Between a router's vertical slide and its spindle motor goes the part wanted here. A spindle must come off for service and return to the same place.

Datum: the spindle's axis and the foot of its body.
- Spindle: body 82 wide and 200 high, its flat rear 45 behind the axis. M6 threads there at 28 either side, heights 30 and 170. On the right a socket sticks out to 71, at heights 162 to 190.
- Slide plate: aluminium, 20 thick, 180 wide, from 25 below the foot to 308 above. Sunk screws in its face lie 44 and 76 either side at heights 99 and 135; keep your threads in it away from them.

If a cutter is driven into the table, the slide pushes with 5 kN along the spindle's axis. Cutting adds 200 N sideways, 165 below the foot. Fine dust everywhere. 240 a year.

Spindle and slide can't be screwed together directly, because the spindle's threads face the slide. So this plate goes on the spindle first, from behind, and then on the slide, from the front. Both sets of heads are counterbored.

It is milled from 6061, 140 x 30 x 200 mm. The 30 mm leaves 20 mm of metal under the M6 heads and 21 mm under the M8.

Four M8 screws sit 56 mm either side, where a key passes the 82 mm body. They are at heights 15 and 150: the upper pair lies below the socket, and 19 mm from the nearest sunk screw. In a crash 5 kN acts about 75 mm in front of the slide. Over the 135 mm between the rows each lower screw takes 5000 x 75 / 135 / 2 = 1.4 kN, and the 200 N at the cutter add 200 x 315 / 135 / 2 = 0.2 kN.

Two reamed holes at height 80 slip over 6 mm dowels in the slide, so the spindle returns to its place. If friction fails, they carry 2.5 kN each, or 88 N/mm².

The model, in FreeCAD:

```python
"""Spindle plate, about its own middle, which lies 60 behind the spindle's axis and 95 above the foot of its body."""

import FreeCAD as App
import Part
from FreeCAD import Vector

BACK = Vector(0, 1, 0)
FRONT = Vector(0, -1, 0)
CLEARANCE = {3: 3.4, 4: 4.5, 5: 5.5, 6: 6.6, 8: 9, 10: 11}
COUNTERBORE = {3: 6, 4: 8, 5: 9.5, 6: 11, 8: 14}


def grid(way, xs, y, zs):
    """Places facing one way, at every combination of the x, y and z given."""
    return [(Vector(x, y, z), way) for x in xs for z in zs]


def row(count, pitch, middle=0):
    return [middle + (k - (count - 1) / 2) * pitch for k in range(count)]


DOWEL_D = 6
DOWEL_FREE = 0.03
SPINDLE = (82, 90, 200)
ADAPTER = (140, 30, 200)
SPINDLE_FIX = {"d": 6, "grip": ADAPTER[1], "places": grid(BACK, row(2, 56), SPINDLE[1] / 2, (30, 170)), "sink": 10}
ADAPTER_FIX = {"d": 8, "grip": ADAPTER[1], "places": grid(FRONT, row(2, 112), SPINDLE[1] / 2 + ADAPTER[1], (15, 150)), "sink": 9}
ADAPTER_DOWELS = grid(FRONT, row(2, 112), SPINDLE[1] / 2 + ADAPTER[1], (80,))


def seen(places, at):
    """Places as a piece that stands at `at` sees them."""
    return [(point - at, way) for point, way in places]


def clear(fixing, at):
    """Clearance holes for a set of screws, counterbored as their heads need."""
    d, grip, sink = fixing["d"], fixing["grip"], fixing["sink"]
    holes = []
    for point, way in seen(fixing["places"], at):
        holes.append(Part.makeCylinder(CLEARANCE[d] / 2, grip, point, way))
        holes.append(Part.makeCylinder(COUNTERBORE[d] / 2, sink, point + way * (grip - sink), way))
    return holes


def dowel_holes(places, through, at):
    """Reamed holes that slip over the slide's dowels."""
    return [Part.makeCylinder((DOWEL_D + DOWEL_FREE) / 2, through, point, way) for point, way in seen(places, at)]


ADAPTER_AT = Vector(0, (SPINDLE[1] + ADAPTER[1]) / 2, ADAPTER[2] / 2 - 5)  # from the spindle

plate = Part.makeBox(*ADAPTER, Vector(-ADAPTER[0] / 2, -ADAPTER[1] / 2, -ADAPTER[2] / 2))
for hole in (
    clear(SPINDLE_FIX, ADAPTER_AT)
    + clear(ADAPTER_FIX, ADAPTER_AT)
    + dowel_holes(ADAPTER_DOWELS, ADAPTER[1], ADAPTER_AT)
):
    plate = plate.cut(hole)

result = plate.removeSplitter()
Part.show(result)
```
